Inside a robot's head this frame holds an 85 x 55 x 3 mm display upright, its back at y -22.5 and its middle 153.5 mm above the desk; x and y are from the neck's axis, the face looks toward -y. It stands on 2.2 mm screws at x ±13, y -14, height 115, and takes the face shell's screws at x ±20, height 189, and ±26, height 120.5, a mask's screws at x -3.5, height 185, and 3.5, height 122, with pegs mirrored beside them, and a circuit board at x ±27, y -16, heights 150 and 178. A flat cable passes back at x 39, heights 158 to 170, two hooks of the shell rise to height 116.7 at x ±4.5 and grip the neck's flange at height 112, as two more do at the back, and a child may push the face with 70 N at height 153; 20,000 a year.

If the frame alone took the push, its feet would see 70 x (153 - 115) = 2.7 N m. Each foot is therefore 9.8 mm wide and stands between two gussets that rise to height 130 and run on as ribs to the top of the display. Without them the 1.6 mm plate would simply fold at the foot. Even with them the feet can't hold the push alone: each sits on a 4.4 mm boss of the neck, its screw 2.2 mm from the edge over which it would tip, and 2.7 / 2 / 0.0022 = 610 N is more than a 2.2 mm screw can be trusted with in 4.5 mm of plastic. The shell's hooks must take it: the front and back pairs grip the neck's flange 46 mm apart, so each pair sees only 70 x (153 - 112) / 46 = 62 N.

The plate lies flat behind the display. Ribs 2.5 mm high locate the panel's edges with 0.2 mm to spare, and the mask closes the pocket from the front. Lugs above and below carry the screws of shell and mask, and four bosses behind hold the circuit board at y -16.

The feet have slots open toward the back instead of holes, so they draw with the mould and need no side core. A gap between the feet, up to height 117.5, clears the shell's hooks, and a slot passes the flat cable. The material is PC-ABS, injection moulded, for its toughness in thin gussets.

The part in FreeCAD (millimetres):

```python
"""Head frame."""

import math
import FreeCAD as App
import Part
from FreeCAD import Vector

WALL = 2
THIN = 1.6
DRAFT, RIB_DRAFT = 1.2, 0.6  # degrees
PLAY, LEAD_IN = 0.1, 0.3  # a side, between moulded pieces
PILOT = 1.8
CLEAR = 2.5
BOSS = 4.4
PILOT_DEPTH, PEG = 5.8, 2.5
NECK_Z = 106
NECK_FLANGE_Z = 5.7
PLATE_BOSS_Z = 9
FRAME_FOOT_T = 4.2
DISPLAY, DISPLAY_Y, DISPLAY_Z = (85, 55, 3), -25.5, 153.5  # 3.5-inch panel
FACE_SCREWS = [(x * side, z) for x, z in ((20, 189), (26, 120.5)) for side in (-1, 1)]
MASK_LUGS = ((185, 1), (122, -1))
MASK_PITCH = 7
JAW_X = {-1: 4.5, 1: 9}
JAW_H = 5
HEAD_FOOT = (13, -14)
MAIN_BOARD_Y = -16
MAIN_BOARD_Z = 170
MAIN_BOARD_PITCH = (54, 28)
Y = Vector(0, 1, 0)
Z = Vector(0, 0, 1)
FAR = 150


def tan(degrees):
    return math.tan(math.radians(degrees))


def rod(at, way, d, length, draft=0):
    """A pin or boss, d across at `at`, that widens along `way` by the draft."""
    if draft:
        return Part.makeCone(d / 2, d / 2 + length * tan(draft), length, at, way)
    return Part.makeCylinder(d / 2, length, at, way)


def pilot(at, way, depth=PILOT_DEPTH, d=PILOT, draft=RIB_DRAFT):
    """A cored hole with a lead-in."""
    profile = section([(0, 0), (d / 2 + LEAD_IN, 0), (d / 2, LEAD_IN), (d / 2 - depth * tan(draft), depth), (0, depth)])
    hole = profile.revolve(Vector(0, 0, 0), Z, 360)
    hole.Placement = App.Placement(at, App.Rotation(Z, way))
    return hole


def section(points):
    """A face in the XZ plane through points (radius, height)."""
    return Part.Face(Part.makePolygon([Vector(r, 0, z) for r, z in points + points[:1]]))


def block(x, y, z, draft=0):
    """A box between pairs of coordinates; as a rib it narrows toward +y by the draft."""
    (x0, x1), (y0, y1), (z0, z1) = sorted(x), sorted(y), sorted(z)
    if not draft:
        return Part.makeBox(x1 - x0, y1 - y0, z1 - z0, Vector(x0, y0, z0))
    n = (y1 - y0) * tan(draft)
    return Part.makeWedge(x0, y0, z0, z0 + n, x0 + n, x1, y1, z1, z1 - n, x1 - n)


def rounded_block(width, height, r, y, z):
    """A plate THIN thick, centred on x = 0 and z, with rounded corners."""
    box = block((-width / 2, width / 2), (y, y + THIN), (z - height / 2, z + height / 2))
    return box.makeFillet(r, [e for e in box.Edges if e.BoundBox.YLength > THIN / 2])


def tongue(at, way, d, length, depth):
    """A tongue d wide, round about `at` and square at its end along `way`, extruded by the vector `depth`."""
    side = way.cross(depth).normalize() * (d / 2)
    a, b = at + side, at - side
    arc = Part.Arc(a, at - way * (d / 2), b).toShape()
    sides = Part.makePolygon([b, b + way * length, a + way * length, a])
    return Part.Face(Part.Wire([arc] + sides.Edges)).extrude(depth)


def fork(at, way, d=CLEAR):
    """The notch for a screw in a foot that stands on `at`; it is open along `way`, in which the foot is drawn."""
    return tongue(at - Z, way, d, 4, Z * (FRAME_FOOT_T + 2))


def face_plate(y, top):
    """Plate behind the display, with lugs for the screws of head frame and mask."""
    plate = rounded_block(DISPLAY[0] + 3, DISPLAY[1] + 3, 9, y, DISPLAY_Z)
    lugs = [tongue(Vector(x, y, z), Z * (-1 if z > DISPLAY_Z else 1), top, 8, Y * THIN) for x, z in FACE_SCREWS]
    lugs += [rounded_block(MASK_PITCH + 6, 8, 2, y, z) for z, _ in MASK_LUGS]
    return plate.multiFuse(lugs).removeSplitter()


def mask_posts(pegs=False):
    """Where the mask is screwed, or pegged, to the head frame."""
    return [Vector((side if pegs else -side) * MASK_PITCH / 2, DISPLAY_Y + DISPLAY[2], z) for z, side in MASK_LUGS]


def main_board_screws():
    return [Vector(sx * MAIN_BOARD_PITCH[0] / 2, MAIN_BOARD_Y, MAIN_BOARD_Z - 6 + sz * MAIN_BOARD_PITCH[1] / 2) for sz in (-1, 1) for sx in (-1, 1)]


front, foot_z = DISPLAY_Y + DISPLAY[2], NECK_Z + PLATE_BOSS_Z
w, h = DISPLAY[0] / 2 + 2 * PLAY, DISPLAY[1] / 2 + 2 * PLAY

frame = face_plate(front, 7)
frame = frame.cut([rounded_block(12, 20, 3, front, DISPLAY_Z + s * 12) for s in (-1, 1)])  # windows between the ribs
frame = frame.fuse(block((-HEAD_FOOT[0] - 5, HEAD_FOOT[0] + 5), (front, front + THIN), (foot_z, DISPLAY_Z - h))).removeSplitter()
frame = frame.cut(block((-JAW_X[-1] - 2, JAW_X[-1] + 2), (front, front + THIN), (foot_z, NECK_Z + NECK_FLANGE_Z + JAW_H + 0.8)))  # for the front shell's jaws

added = []
for s in (-1, 1):
    added.append(block((s * w, s * (w + 1.2)), (front, DISPLAY_Y + 0.5), (DISPLAY_Z + 9, DISPLAY_Z + 19)))  # ribs that locate the display
    added.append(block((s * w, s * (w + 1.2)), (front, DISPLAY_Y + 0.5), (DISPLAY_Z - 19, DISPLAY_Z - 9)))
    added.append(block((-14, 14), (front, DISPLAY_Y + 0.5), (DISPLAY_Z + s * h, DISPLAY_Z + s * (h + 1.2))))
    x, tip = s * HEAD_FOOT[0], HEAD_FOOT[1] + 2.6
    # between two gussets
    foot = block((x - 4.9, x + 4.9), (front + 0.5, tip), (foot_z, foot_z + WALL + 0.08), RIB_DRAFT)
    foot = foot.multiFuse([block((x + k * 3.3, x + k * 4.8), (front + 0.5, tip), (foot_z + 1, DISPLAY_Z), RIB_DRAFT) for k in (-1, 1)])
    outline = [(front, DISPLAY_Z - 10), (tip, foot_z + 3), (tip, FAR + 10), (front, FAR + 10), (front, DISPLAY_Z - 10)]
    slope = Part.Face(Part.makePolygon([Vector(-FAR, y, z) for y, z in outline]))
    foot = foot.cut(slope.extrude(Vector(2 * FAR, 0, 0)))
    foot = foot.multiFuse([block((x + k * 3.35, x + k * 4.75), (front + 0.5, MAIN_BOARD_Y - 0.5), (foot_z + 1, DISPLAY_Z + h + 1), RIB_DRAFT) for k in (-1, 1)])  # they run on as ribs to the top
    added.append(foot.cut(fork(Vector(x, HEAD_FOOT[1], foot_z), Y)).removeSplitter())
added += [rod(p, -Y, BOSS, MAIN_BOARD_Y - front - 0.5, DRAFT) for p in main_board_screws()]
frame = frame.multiFuse(added).removeSplitter()

holes = [pilot(p, -Y, 5.5) for p in main_board_screws()] + [rod(Vector(x, front, z), Y, CLEAR, THIN) for x, z in FACE_SCREWS]
holes += [rod(p, Y, CLEAR, THIN) for p in mask_posts()] + [pilot(p, Y, THIN, PEG, 0) for p in mask_posts(pegs=True)]
holes.append(block((w - 5, w - 2), (front, front + THIN), (MAIN_BOARD_Z - 12, MAIN_BOARD_Z)))  # for the display's flat cable
frame = frame.cut(holes).removeSplitter()

result = frame
Part.show(result)
```
